When a bait boat runs without the gear on its bow, each of its two batteries rests on one of these supports inside a float; we need 300 a year. The battery measures 112 x 38 x 68 mm and weighs 600 g, its underside must lie 67 mm above the float's flat ABS floor, which is 48 mm wide, and a 20 mm strap runs round the battery's middle and through the support. The battery is lowered in by hand through a hatch above, must not slide in any direction even when the boat is stood on end, and the float may be damp.

The battery needs height and side stops but weighs only 6 N, so a solid block would waste material. The seat is one lengthwise web and two cross ribs, all 2 mm thick, printed in ABS so that it glues to the ABS floor. Feet 10 to 12 mm wide and 1.5 mm thick give the glue its area, and the ribs, 47 mm wide, fit on the flat floor.

Web and ribs end in six horns, 15 mm high, which leave 0.5 mm round the battery. Their inner tips are bevelled so that it finds its place by feel. With the boat on end, 6 N at the tip of a 6 x 2 mm horn gives 6 x 15 / 12 = 7.5 MPa at its root.

The windows have pointed tops, which print without supports. Only the strap's slot, 21 x 3 mm, needs some.

The part in build123d (millimetres):

```python
"""Fore seat. A web and two ribs on the float's floor, whose horns hold a pack on every side.

x runs along the float. z = 0 is the float's underside; its floor, on which the seat stands, is at z = WALL.
"""

from build123d import *

SIDES = (-1, 1)  # both ways from the middle, along x or y
WALL = 2.0  # mean wall of the float
TRAY_Z = 66
TRAY_T = 3
BATTERY = (112, 38, 68)
FORE_SEAT_T = 2
FORE_SEAT_RIB_X = 36
FORE_SEAT_HORN = 15
STRAP_W = 20


def block(x, y, z, mode=Mode.ADD):
    """Feature: a box between two values on each axis."""
    with Locations((sum(x) / 2, sum(y) / 2, sum(z) / 2)):
        Box(abs(x[1] - x[0]), abs(y[1] - y[0]), abs(z[1] - z[0]), mode=mode)


def extruded(plane, points, depth, both=False, mode=Mode.ADD):
    """Feature: a polygon on a plane, extruded along the plane's normal."""
    with BuildSketch(plane) as outline:
        Polygon(*points, align=None)
    extrude(outline.sketch, amount=depth, dir=plane.z_dir, both=both, mode=mode)


sole, t = TRAY_Z + TRAY_T, FORE_SEAT_T
end, half, top = BATTERY[0] / 2 + 0.5, BATTERY[1] / 2 + 0.5, sole + FORE_SEAT_HORN

def cradle(inner, horn):
    side = [(inner + horn, WALL), (inner + horn, top), (inner + 1.5, top), (inner, top - 3), (inner, sole)]
    return [(s * u, z) for s in SIDES for u, z in side[::-s]]

def window(width, apex):
    return [(-width / 2, 10), (width / 2, 10), (width / 2, apex - 0.6 * width), (0, apex), (-width / 2, apex - 0.6 * width)]

with BuildPart() as seat:
    extruded(Plane.XZ, cradle(end, 6), t / 2, both=True)
    extruded(Plane.XZ, window(48, sole - 16), t, both=True, mode=Mode.SUBTRACT)
    block((-STRAP_W / 2 - 0.5, STRAP_W / 2 + 0.5), (-t, t), (sole - 9, sole - 6), Mode.SUBTRACT)  # for the strap
    block((-end, end), (-5, 5), (WALL, WALL + 1.5))
    for s in SIDES:
        rib = Plane.YZ.offset(s * FORE_SEAT_RIB_X)
        extruded(rib, cradle(half, 4), t / 2, both=True)
        block((s * (FORE_SEAT_RIB_X - 6), s * (FORE_SEAT_RIB_X + 6)), (-half - 4, half + 4), (WALL, WALL + 1.5))
        for k in SIDES:
            extruded(rib, [(u + k * 9.5, z) for u, z in window(13, sole - 8)], t, both=True, mode=Mode.SUBTRACT)

result = seat.part
```
